- A fan nearly as tall as its case shows through an opening in the top, at the right. This part shuts the opening against dust, fingers and stray air.
- Measure x from the case's centre, y from its front face and z from its underside.
- Fan: top z 40.2, x −4.2 to 35.8, y 0.9 to 56.9.
- Opening: left edge x −4.5, rear edge y 58.5, in a plate whose top is at z 40.5. In front, the panel's edge reaches z 40.2 and ends at y 0.9.
- Right wall: outside x 38, top edge z 39.6, smooth below.
- The case slides into a bay with its wall at x 38.4 and its roof at z 41.
- Pressure difference up to 700 Pa; air up to 65 °C; flame class V-0.
- Quantity: 100,000 a year.

Only 0.8 mm lies between fan and roof, and 0.4 mm between wall and bay. Steel of 0.9 mm would foul both, so this is a film: black polycarbonate, V-0, 0.15 mm thick, self-adhesive. It tops out at 40.35 mm, below the plate beside it, and at x 38.15 on the side.

It lies flat on the fan, bends once over the wall's top edge with a 0.6 mm inside radius, and runs down the outside to z 28.5. That gives about 11 x 57 mm of glued wall, some 630 mm². The worst pressure, 700 Pa on 57 x 42 mm, pulls with only 1.7 N.

The left and rear edges stop 0.2 mm short of the plate, so it drops in without trimming. The front edge starts 0.1 mm behind the panel.

A steel-rule die cuts the rectangle from adhesive stock. The side flap has just 0.25 mm to the bay's wall and may rub there when the case is slid in; wear is to be tested.

CAD program (FreeCAD, mm):

```python
"""Fan film."""

import math

import FreeCAD as App
import Part
from FreeCAD import Vector

WIDTH = 76
HEIGHT = 40.5
T = 0.91  # sheet, and the inside radius of its bends
FILM = 0.15
OUTER = WIDTH / 2  # the frame's walls, outside
GAP = 0.2
WINDOW_X, WINDOW_Y = -4.5, 58.5  # the opening over the fan
FILM_Y, FILM_LAP = (T + 0.1, WINDOW_Y - GAP), 12
FAN = 40
FAN_Z = 20.2
FAN_TOP = FAN_Z + FAN / 2

r = 0.6  # inside radius of the film's bend
x, z = OUTER + FILM, FAN_TOP + FILM  # the film's outer faces


def point(px, pz):
    return Vector(px, FILM_Y[0], pz)


def bend(radius):
    """Quarter arc about the bend's centre, from the top to the side."""
    cx, cz = OUTER - r, FAN_TOP - r
    d = radius * math.sqrt(0.5)
    return Part.Arc(
        point(cx, cz + radius), point(cx + d, cz + d), point(cx + radius, cz)
    ).toShape()


outline = [
    Part.makeLine(point(WINDOW_X + GAP, z), point(x - r - FILM, z)),
    bend(r + FILM),
    Part.makeLine(point(x, z - r - FILM), point(x, HEIGHT - FILM_LAP)),
    Part.makeLine(point(x, HEIGHT - FILM_LAP), point(OUTER, HEIGHT - FILM_LAP)),
    Part.makeLine(point(OUTER, HEIGHT - FILM_LAP), point(OUTER, FAN_TOP - r)),
    bend(r),
    Part.makeLine(point(OUTER - r, FAN_TOP), point(WINDOW_X + GAP, FAN_TOP)),
    Part.makeLine(point(WINDOW_X + GAP, FAN_TOP), point(WINDOW_X + GAP, z)),
]
film = Part.Face(Part.Wire(outline)).extrude(Vector(0, FILM_Y[1] - FILM_Y[0], 0))

result = film
Part.show(result)
```
